This cover closes a model servo's gear room and mounts it in the car. Datum: middle of the servo's underside, z up, x toward the motor.

- It sits on a 40.5 x 20 mm case at z 24.7, held by four 2 mm tapping screws from below at (±17.6, ±7.3), tips at z 30.2.
- x -10.25: ball bearing 6 x 10 x 3, underside at z 33.75, 160 N sideways; a 5.9 mm spline passes out to z 41.8.
- x 0.25 and 9.25: brass bushes 4 x 2.4, undersides at z 33.65, for 2 mm pins. The first pin reaches z 36.45.
- Seats of the bearing and the second bush each within a 0.11 mm zone, placed from the first bush's seat.
- Inside turn gears up to 16.2 mm across. Lips of the plate below, 37.9 x 17.4 mm over all, are a push fit.
- It stops a lug on the output, 2.6 wide, radius 6.9, z 31.2 to 33.5, at ±90° from -x, under 1.27 N m.
- Chassis: M3 screws on 49 x 10 mm, at z 24.7.
- A self-adhesive label, 10.8 (along x) x 13.6 x 0.1 mm, lies sunk in the top, its middle at x 6.8.
- 20,000 a year, up to 80 °C.

Bearing seats, stops, screw posts and mounting tabs all belong in one piece, and at 20,000 a year a moulding makes them together. Glass-filled nylon is stiff enough to hold the seats at 80 °C.

Side walls of 1.3 mm leave 17.4 mm inside for the 16.2 mm gear. A narrower hood rises over the bearing and bushes. Their seats are 0.03 mm under size for a press fit, in rings 1 mm thick, tied together by 0.8 mm ribs.

Two ribs from the side walls give the lug flat faces. At 1.27 N m it pushes with 218 N on 1.9 x 2.05 mm, about 56 MPa, so each rib has a buttress behind it.

The screws reach 5.5 mm into 1.6 mm pilot holes in corner posts. The tabs are 2.8 mm thick, with a gusset at each root. Their 4.6 mm holes open to the tab ends through 2.7 mm slots, too narrow for an M3 screw to slip out.

The model, in CadQuery:

```python
"""Top cover."""

from math import hypot, radians, tan
import cadquery as cq

CASE_L, CASE_W, CASE_R = 40.5, 20, 0.8
HIGH_SEAM = 24.7
TOP = 37.5
WALL, DRAFT, EDGE_R, BLEND_R = 1.3, 0.5, 0.35, 0.3
SCREW_X, SCREW_Y = 17.6, 7.3
SCREWS = [(sx * SCREW_X, sy * SCREW_Y) for sx in (-1, 1) for sy in (-1, 1)]
FIRST_MODULE, MOTOR_PINION_TEETH, FIRST_WHEEL_TEETH = 0.3, 12, 48
FIRST_WHEEL_FACE, FIRST_PINION_FACE = 1, 2
THIRD_WHEEL_FACE = 1.8
OUTPUT_MODULE, THIRD_PINION_TEETH, OUTPUT_WHEEL_TEETH = 0.5, 11, 31
THIRD_PINION_FACE, OUTPUT_WHEEL_FACE = 3.4, 4.5
OUTPUT_X = -10.25
CENTRE_X = OUTPUT_X + OUTPUT_MODULE * (OUTPUT_WHEEL_TEETH + THIRD_PINION_TEETH) / 2
MOTOR_X = CENTRE_X + FIRST_MODULE * (FIRST_WHEEL_TEETH + MOTOR_PINION_TEETH) / 2
CENTRE_PIN_L = 14
PRESS = 0.03  # of bushes and the upper bearing in nylon
THRUST = 0.15  # a spigot stands so far out of its wheel
END_PLAY = 0.1
BUSH_D = 4
BUSH_L = 2.4
BUSH_PROUD = 0.1
DECK_BUSH_Z = HIGH_SEAM + THRUST - BUSH_L
FIRST_Z = DECK_BUSH_Z + BUSH_L + END_PLAY
THIRD_Z = FIRST_Z + THRUST + FIRST_WHEEL_FACE + FIRST_PINION_FACE + END_PLAY
COVER_BUSH_Z = THIRD_Z + THIRD_PINION_FACE + THIRD_WHEEL_FACE + THRUST + END_PLAY
PIN_WELL_D, PIN_WELL_TOP = 2.3, DECK_BUSH_Z + CENTRE_PIN_L + 0.15  # the centre pin runs right through both its bushes
OUTPUT_Z = 26.7
BEARING_BORE, BEARING_OUTSIDE, BEARING_WIDTH, BEARING_RING = 6, 10, 3, 0.4
UPPER_BEARING_Z = COVER_BUSH_Z + BUSH_PROUD
RELIEF_H = 0.2
STOP_LUG_W = 2.6
STOP_LUG_R = 6.9
EAVES, RIDGE, RIDGE_X = 33.2, 36.1, -5.5
HOOD_W, HOOD_DRAFT, HOOD_END, SLOPE_END, HOOD_WALL = 16.6, 4, 13.7, 18.6, 1.2
STEP_X, STEP_TOP = -19, 36.4
BOSS_D, BOSS_H, BOSS_LEAN, BOSS_BLEND, SHAFT_HOLE = 12.2, 0.6, 55, 0.5, 6.4
SCALLOP_R, SCALLOP_AT = 1.4, 6.3
LABEL_X = 6.8
LABEL_L = 10.8
LABEL_W = 13.6
LABEL_R = 2
LABEL_SINK = 0.2
TAB_SPAN, TAB_W, TAB_T, TAB_R = 56.6, 19.7, 2.8, 2
MOUNT_X, MOUNT_Y, MOUNT_D, MOUNT_SLOT = 49, 10, 4.6, 2.7  # standard servo mount, 49 x 10; a closed cut-out of 41 x 20.5 takes a notch 8.5 x 2.5 for grommet and lead
GUSSET_L, GUSSET_H, GUSSET_W = 4, 1.3, 0.9
POST_D, PILOT_D, PILOT_L, SEAT_WALL = 4, 1.6, 6.6, 1
RIB = 0.8
STOP_Z, STOP_BACK, STOP_BUTTRESS = OUTPUT_Z + OUTPUT_WHEEL_FACE + 0.25, 3, 5  # the last two from the output's axis
PROFILE_R = 0.5


def level(z, x=0):
    return cq.Workplane("XY", origin=(x, 0, z))


def rounded(length, width, radius):
    return cq.Sketch().rect(length, width).vertices().fillet(radius).reset()


def side_prism(width, *points):
    """A closed outline of (x, z) corners, extruded to a width centred on y = 0."""
    return cq.Workplane("XZ", origin=(0, width / 2, 0)).polyline(points).close().extrude(width)


def plan(z, inset=0, radius=CASE_R):
    """The case's footprint at height z, less inset all round."""
    return level(z).placeSketch(rounded(CASE_L - 2 * inset, CASE_W - 2 * inset, radius))


def discs(z, d, *places):
    return level(z).pushPoints(places).circle(d / 2)


def corner_posts(z, d=POST_D):
    """Four posts round the case screws, each run out into its corner."""
    posts = (
        cq.Sketch()
        .rarray(2 * SCREW_X + d, 2 * SCREW_Y + d, 2, 2)
        .rect(2 * d, 2 * d)
        .reset()
        .vertices()
        .fillet(d / 2)
        .reset()
    )
    return level(z).placeSketch(posts)


def gabled_block(inset):
    """The lower storey of the top cover, whose roof rises from both ends to a ridge."""
    end = CASE_L / 2
    gable = side_prism(
        2 * CASE_W,
        (-end, 0), (end, 0), (end, EAVES - inset), (RIDGE_X, RIDGE - inset), (-end, EAVES - inset),
    )
    block = (
        plan(HIGH_SEAM, inset, CASE_R if not inset else PROFILE_R)
        .extrude(RIDGE - HIGH_SEAM + 1, taper=DRAFT)
        .intersect(gable)
    )
    if not inset:
        block = block.edges().filter(
            lambda e: e.BoundingBox().zmin > EAVES - 0.5
            and abs(e.Center().y) + abs(e.Center().x - RIDGE_X) > 1
        ).fillet(EDGE_R)
    return block


def hood_block(inset):
    """The gear hood: round about the output, sloped over the motor."""
    foot, top = EAVES - 1.5, TOP - inset
    half = HOOD_W / 2 + (TOP - foot) * tan(radians(HOOD_DRAFT)) - inset
    fall = (TOP - EAVES) / (SLOPE_END - HOOD_END)
    back = inset * hypot(1, fall) / fall
    toe = SLOPE_END + 0.7 - back
    slope = side_prism(
        2 * CASE_W,
        (-CASE_L, 0), (toe, 0), (toe, EAVES - 0.7 * fall), (HOOD_END - back - 1, TOP + fall), (-CASE_L, TOP + fall),
    )
    block = (
        level(foot)
        .moveTo(OUTPUT_X, half)
        .threePointArc((OUTPUT_X - half, 0), (OUTPUT_X, -half))
        .lineTo(CASE_L, -half)
        .lineTo(CASE_L, half)
        .close()
        .extrude(top - foot, taper=HOOD_DRAFT)
        .intersect(slope)
    )
    if not inset:
        block = block.edges().filter(
            lambda e: (e.BoundingBox().zmin > foot + 0.2 and e.BoundingBox().zmax > TOP - 0.1)
            or (abs(e.Center().x - toe) < 0.1 and abs(e.Center().y) > 1)
        ).fillet(EDGE_R)
    return block


def step_block(inset):
    """The square step round the hood's nose."""
    foot = EAVES - 1.5
    spread = (STEP_TOP - foot) * tan(radians(HOOD_DRAFT)) - inset
    length = RIDGE_X - STEP_X
    block = (
        level(foot, STEP_X - spread + length / 2)
        .placeSketch(rounded(length, HOOD_W + 2 * spread, CASE_R))
        .extrude(STEP_TOP - inset - foot, taper=HOOD_DRAFT)
    )
    if not inset:
        block = block.faces(">Z").edges().fillet(EDGE_R)
    return block


def output_boss():
    """The low mound round the spline, with four scallops and rounded edges."""
    mound = cq.Solid.makeCone(
        BOSS_D / 2, BOSS_D / 2 - BOSS_H * tan(radians(BOSS_LEAN)), BOSS_H, cq.Vector(OUTPUT_X, 0, TOP)
    )
    scallop = cq.Solid.makeCone(SCALLOP_R, SCALLOP_R + BOSS_H, BOSS_H)
    scallops = (
        level(TOP, OUTPUT_X)
        .polarArray(SCALLOP_AT, 0, 360, 4)
        .eachpoint(lambda loc: scallop.moved(loc), True)
    )
    return (
        cq.Workplane(obj=mound)
        .cut(scallops)
        .edges()
        .filter(lambda e: e.BoundingBox().zlen > BOSS_H / 2 and e.geomType() != "LINE")
        .fillet(2 * BOSS_BLEND)
        .faces(">Z")
        .edges()
        .fillet(BOSS_BLEND)
    )


def top_cover_skin():
    """The top cover's outside as one solid."""
    tabs = (
        rounded(TAB_SPAN, TAB_W, TAB_R)
        .rarray(MOUNT_X, MOUNT_Y, 2, 2)
        .circle(MOUNT_D / 2, mode="s")
        .reset()
        .rarray(TAB_SPAN, MOUNT_Y, 2, 2)
        .rect(TAB_SPAN - MOUNT_X, MOUNT_SLOT, mode="s")
        .reset()
        .clean()
    )
    toe, face = CASE_L / 2 + GUSSET_L, HIGH_SEAM + TAB_T
    gussets = side_prism(
        GUSSET_W,
        (-toe, face), (toe, face), (CASE_L / 2 - 0.2, face + GUSSET_H), (0.2 - CASE_L / 2, face + GUSSET_H),
    )
    label = (
        level(TOP - LABEL_SINK, LABEL_X)
        .placeSketch(rounded(LABEL_L + 0.4, LABEL_W + 0.4, LABEL_R + 0.2))
        .extrude(LABEL_SINK)
    )
    skin = (
        level(HIGH_SEAM)
        .placeSketch(tabs)
        .extrude(TAB_T)
        .faces(">Z")
        .edges()
        .fillet(0.2)
        .union(gussets)
        .union(gabled_block(0))
        .union(hood_block(0))
        .union(step_block(0))
    )
    skin = skin.edges("|Y").filter(
        lambda e: abs(e.Center().z - face) < 0.01 and abs(abs(e.Center().x) - CASE_L / 2) < 0.1
    ).fillet(BLEND_R)  # the tabs' roots
    return skin.union(output_boss()).cut(label)


def end_stops(height):
    """Two ribs from the side walls, each with a flat face for the stop lug and a buttress behind it"""
    face = STOP_LUG_W / 2
    low_side = (False, True, False)
    start = level(STOP_Z, OUTPUT_X + face)
    buttress = start.box(STOP_BUTTRESS - face, 2 * STOP_LUG_R, height, centered=low_side, combine=False)
    return (
        start.box(STOP_BACK - face, CASE_W, height, centered=low_side, combine=False)
        .union(buttress)
        .cut(discs(STOP_Z, BEARING_OUTSIDE + 0.1, (OUTPUT_X, 0)).extrude(height))
        .cut(level(STOP_Z, OUTPUT_X).rect(CASE_L, BEARING_OUTSIDE - 0.4).extrude(height))
    )


def top_cover_room():
    """The gear room, less the posts, seats and ribs that stand in it"""
    roof, seat_d = TOP - HOOD_WALL, BEARING_OUTSIDE + 2 * SEAT_WALL
    depth = roof - UPPER_BEARING_Z
    rib_z = UPPER_BEARING_Z + 1
    return (
        gabled_block(WALL)
        .union(hood_block(HOOD_WALL))
        .union(step_block(HOOD_WALL))
        .cut(corner_posts(HIGH_SEAM).extrude(roof - HIGH_SEAM, taper=-DRAFT))
        .cut(discs(UPPER_BEARING_Z, seat_d, (OUTPUT_X, 0)).extrude(depth))
        .cut(discs(UPPER_BEARING_Z, BUSH_D + 2 * SEAT_WALL, (CENTRE_X, 0), (MOTOR_X, 0)).extrude(depth))
        .cut(level(rib_z).rect(CASE_L, RIB).extrude(depth))
        .cut(level(rib_z).pushPoints([(CENTRE_X, 0), (MOTOR_X, 0)]).rect(RIB, CASE_W).extrude(depth))
        .cut(end_stops(roof - STOP_Z))
    )


def seat_tool(d, z0, z1, lead=0.25):
    """A blind seat that opens at z0, with a lead-in."""
    way = 1 if z1 > z0 else -1
    return (
        cq.Workplane("XZ")
        .polyline([(0, z0), (d / 2 + lead, z0), (d / 2, z0 + way * lead), (d / 2, z1), (0, z1)])
        .close()
        .revolve(360, (0, 0, 0), (0, 1, 0))
    )


def make_top_cover():
    seat_top = UPPER_BEARING_Z + BEARING_WIDTH
    bearing_seat = seat_tool(BEARING_OUTSIDE - PRESS, UPPER_BEARING_Z, seat_top)
    bush_seat = seat_tool(BUSH_D - PRESS, UPPER_BEARING_Z, COVER_BUSH_Z + BUSH_L)
    pilot = seat_tool(PILOT_D, HIGH_SEAM, HIGH_SEAM + PILOT_L)
    cover = (
        top_cover_skin()
        .cut(top_cover_room())
        .cut(bearing_seat.translate((OUTPUT_X, 0, 0)))
        .cut(discs(seat_top, BEARING_BORE + 4 * BEARING_RING, (OUTPUT_X, 0)).extrude(RELIEF_H))
        .cut(discs(seat_top, SHAFT_HOLE, (OUTPUT_X, 0)).extrude(TOP + BOSS_H - seat_top))
        .cut(bush_seat.translate((CENTRE_X, 0, 0)))
        .cut(bush_seat.translate((MOTOR_X, 0, 0)))
        .cut(discs(COVER_BUSH_Z, PIN_WELL_D, (CENTRE_X, 0)).extrude(PIN_WELL_TOP - COVER_BUSH_Z))
    )
    for x, y in SCREWS:
        cover = cover.cut(pilot.translate((x, y, 0)))
    return cover


result = make_top_cover()
```
